- Closes the opening in each end of a wheeled robot's chassis, through which battery, motors and drivers are changed.
- Heights are from the floor, widths from the centreline.
- The opening is 290 mm wide and runs from 71 to 290 mm high, in a flat 2 mm steel end plate.
- Keep above 45 mm and below the deck at 312 mm. A towing eye's collar begins 187 mm from the centreline, and at the rear a drain cock's body 183 mm from it, at 270 to 296 mm high.
- Splashes and chemical spray must stay out.
- It carries no load beyond its seal's pressure and a knock.
- People handle it bare-handed at each battery change.
- 100 a year.

The job is to press a seal evenly with a plate that is easy to lift off. A flat 2 mm sheet of 5052 does it, laser-cut and powder-coated, with no folds.

At 360 × 256 mm it overlaps the opening by 35 mm at the sides and 18 mm or more above and below. That leaves room all round for an 18 mm foam strip, 3 mm thick and squeezed to 2.

Twelve holes of 5.5 mm take M5 screws. They lie 9 mm from the edge, over the middle of the foam. The pitch is about 80 mm up the sides and 114 mm along top and bottom, so the thin sheet is held down between the corners too. But foam alone doesn't stop the screws at 2 mm: tightened hard, they crush it beside them and bow the sheet. So each screw passes through an aluminium spacer 2 mm long, 5.5 mm in the bore and 10 mm outside, which is glued to the hatch's back after painting and bears on the end plate. The program draws the spacers in one piece with the sheet. The foam is stuck to the end plate, and the seal's designer is asked to punch it with 11 mm holes for them, which leave 3.5 mm of foam on either side.

The corners have an 8 mm radius, and after the laser the edges of both faces are chamfered or brushed by 0.3 mm for bare hands. The program draws them square.

The part in CadQuery (millimetres):

```python
"""Chassis hatch. Battery, gearmotors, servo drivers and lift motor go in and out through the two hatches.

It is drawn lying flat: x is the width from the centreline, y the height from the floor, and z points outward from the end plate's outer face.
"""

import cadquery as cq

HATCH_T = 2
HATCH_Y = 180
HATCH_Z = (52, 308)
HATCH_ROWS, HATCH_SCREW_Y = (61, 140, 220, 299), 57  # screws all round
DOOR_LAP = 18
DOOR_GAP = 2
SPACER_D = 10  # glued to the hatch's back round each screw, so that the foam is squeezed to the gap and no further
CLEAR = {3: 3.4, 4: 4.5, 5: 5.5, 6: 6.6, 8: 9}


def grid(xs, ys):
    return [(x, y) for x in xs for y in ys]


def both(half, middle=0):
    return (middle + half, middle - half)


HATCH_SCREWS = grid(both(HATCH_Y - DOOR_LAP / 2), HATCH_ROWS) + grid(both(HATCH_SCREW_Y), HATCH_ROWS[::3])

sheet = (
    cq.Workplane("XY", origin=(0, sum(HATCH_Z) / 2, DOOR_GAP))
    .rect(2 * HATCH_Y, HATCH_Z[1] - HATCH_Z[0])
    .extrude(HATCH_T)
    .edges("|Z")
    .fillet(8)
)
spacers = cq.Workplane("XY").pushPoints(HATCH_SCREWS).circle(SPACER_D / 2).extrude(DOOR_GAP)
bores = cq.Workplane("XY").pushPoints(HATCH_SCREWS).circle(CLEAR[5] / 2).extrude(DOOR_GAP + HATCH_T)

# the spacers' bores are drilled with the sheet
result = sheet.union(spacers).cut(bores)
```
